- Fits a ball bearing onto a thinner axle, and keeps the roller on it in the middle of its chamber.
- Bearing: 10 mm bore, 6 mm wide, flush with the roller's end. Its inner ring is 13.8 mm outside; the turning outer ring begins at 14.4 mm.
- Axle: 7.98 mm, standing still. It is pushed in after the roller is in place.
- The roller is 28 mm wide and the chamber 31 mm, with one bush at each end of the roller.
- The inner ring must not creep on the bush.
- Four per axis, 1,200 a year.

With 1,200 a year, this should be one quick bar job, so it is turned from free-cutting steel. The spigot, collar and reamed bore come from a single chucking, which keeps the 1 mm wall even.

The spigot is 10.01 mm in diameter, a light press in the inner ring, and 6 mm long like the bearing. The 8 mm bore slides over the axle.

Roller and chamber leave 1.5 mm on each side. A collar 1.4 mm thick takes up all but 0.1 mm of it, so the roller stays centred without being pinched. The collar is 13.5 mm in diameter: it bears on the inner ring and stays clear of the outer ring that turns beside it. Small chamfers help the spigot into the bearing and the axle into the bore.

CAD program (OpenSCAD, mm):

```openscad
// Idler bush. Pressed into a bearing's inner ring; its collar keeps the idler in the middle of the chamber.

$fn = 96;

SMALL_LEAD_IN = 0.3;
BEARING_ID = 10;
BEARING_W = 6;
BUSH_D = BEARING_ID + 0.01;
AXLE_D = 8;
BUSH_COLLAR_D = 13.5;
BUSH_COLLAR_T = 1.4;
eps = 0.01;

// A hole down from the origin, with a chamfer at its mouth.
module drill(d, depth, lead_in = 0) {
    translate([0, 0, -depth])
        cylinder(d = d, h = depth + eps);
    if (lead_in > 0)
        translate([0, 0, -2 * lead_in])
            cylinder(r1 = d / 2 - lead_in, r2 = d / 2 + lead_in + eps, h = 2 * lead_in + eps);
}

// A cylinder up from the origin, with a chamfer around its top.
module chamfered_cylinder(d, h, c) {
    rotate_extrude()
        polygon([[0, 0], [d / 2, 0], [d / 2, h - c], [d / 2 - c, h], [0, h]]);
}

difference() {
    union() {
        translate([0, 0, -BUSH_COLLAR_T])
            chamfered_cylinder(BUSH_D, BUSH_COLLAR_T + BEARING_W, SMALL_LEAD_IN);
        translate([0, 0, -BUSH_COLLAR_T])
            cylinder(d = BUSH_COLLAR_D, h = BUSH_COLLAR_T);
    }
    translate([0, 0, -BUSH_COLLAR_T])
        rotate([180, 0, 0])
            drill(AXLE_D, BUSH_COLLAR_T + BEARING_W + eps, SMALL_LEAD_IN);
}
```
